Design the skin for a 10 mm robot wing that beats at 400 Hz. 40 a year. It is bonded to the back of a stiff frame and carries about 2.5 mN of air load. Anything it weighs has to be turned round 800 times a second.

Origin: the inner end of the pitch hinge, x to the tip, y up. The spar starts at (2.4, 0.15), runs 4.85 mm straight at 7.5 degrees upward, then bends down through an arc of 4.8 mm radius over 26 degrees and one of 0.95 mm over 107, ending at (9.83, −0.88). Two ribs end at (8.96, −1.71) and (6.46, −2.85). A root vein runs from near (1.1, −1.45) to (3.45, −3.26). Beyond these ends nothing supports the edge.

The frame's root is glued to the hinge's leaf, which covers x up to 2.15 above y = −0.95. Keep the skin out of that joint.

Mass decides the material. Drawn polyester film, 0.0025 mm thick, covers the wing's 25 mm² with about 0.09 mg (25 × 0.0025 × 1.39). The air load is then only 2.5 mN / 25 mm² = 100 Pa, and the ribs divide the span.

Along the front and round the tip the outline is the spar's own outer edge, so the skin is bonded right to the rim and has no loose lip.

The trailing edge is free to choose. I take it through the ends of both ribs and of the root vein in three smooth arcs, of 3.4, 20 and 4.6 mm radius. No corner is left between supports to flutter or start a tear. The corner at the vein's inner end is rounded to 0.5 mm.

At the root the edge steps round the hinge's leaf, along y = −0.96 and up from x = 2.3, which clears it by 0.01 mm below and 0.15 mm at the side. A laser cuts it without dragging the film.

CAD program (FreeCAD, mm):

```python
"""Membrane."""

import math

import FreeCAD as App
import Part
from FreeCAD import Vector

GLUE = 0.01  # a cyanoacrylate bond line; the fits need an ultraviolet laser, which holds this
LOWER_LEAF_DEPTH = 0.55
BACKING_DEPTH = 0.95
COMB_START = 1.1
MEMBRANE = 0.0025
LEADING_START, LEADING_LENGTH, LEADING_RISE = Vector(2.4, 0.15, 0), 4.85, 7.5
WING_ARCS = [(4.8, 26), (0.95, 107), (3.4, 28), (20, 9), (4.6, 28)]  # radius and turn, round the tip and along the trailing edge
ROOT_KNEE, ROOT_NECK = Vector(COMB_START, -1.45, 0), Vector(2.3, -LOWER_LEAF_DEPTH - GLUE, 0)
KNEE_RADIUS = 0.5
CLIP_AT, CLIP_ANGLE = 7.9, 85  # takes a fifth of the area


def polar(length, angle):
    """The vector of a length at an angle from x, in degrees."""
    return Vector(length * math.cos(math.radians(angle)), length * math.sin(math.radians(angle)), 0)


def planform():
    """The wing's outline, without the lap that lies on the hinge."""
    lap = -BACKING_DEPTH - GLUE
    end = LEADING_START + polar(LEADING_LENGTH, LEADING_RISE)
    edges = [Part.makeLine(LEADING_START, end)]

    # each arc turns clockwise, tangent to the edge before it
    heading = LEADING_RISE
    for radius, turn in WING_ARCS:
        start = end
        centre = start + polar(radius, heading - 90)
        middle = centre + polar(radius, heading + 90 - turn / 2)
        end = centre + polar(radius, heading + 90 - turn)
        edges.append(Part.Arc(start, middle, end).toShape())
        heading -= turn

    # the rounded knee
    to_wing = (end - ROOT_KNEE).normalize()
    to_lap = Vector(0, 1, 0)
    inward = (to_wing + to_lap).normalize()
    half_angle = to_wing.getAngle(to_lap) / 2
    setback = KNEE_RADIUS / math.tan(half_angle)
    knee_start = ROOT_KNEE + to_wing * setback
    knee_middle = ROOT_KNEE + inward * (KNEE_RADIUS / math.sin(half_angle) - KNEE_RADIUS)
    knee_end = ROOT_KNEE + to_lap * setback
    edges.append(Part.makeLine(end, knee_start))
    edges.append(Part.Arc(knee_start, knee_middle, knee_end).toShape())

    root = [knee_end, Vector(COMB_START, lap, 0), Vector(ROOT_NECK.x, lap, 0), ROOT_NECK, LEADING_START]
    edges += Part.makePolygon(root).Edges
    return Part.Face(Part.Wire(edges))


clipped = False

membrane = planform().translated(Vector(0, 0, -MEMBRANE / 2)).extrude(Vector(0, 0, MEMBRANE))
if clipped:
    # a cylinder large enough to hold all of the wing on the root's side of the clip
    membrane = membrane.common(Part.makeCylinder(20, 20, Vector(CLIP_AT, 0, 0), polar(1, 90 + CLIP_ANGLE)))

result = membrane
Part.show(result)
```
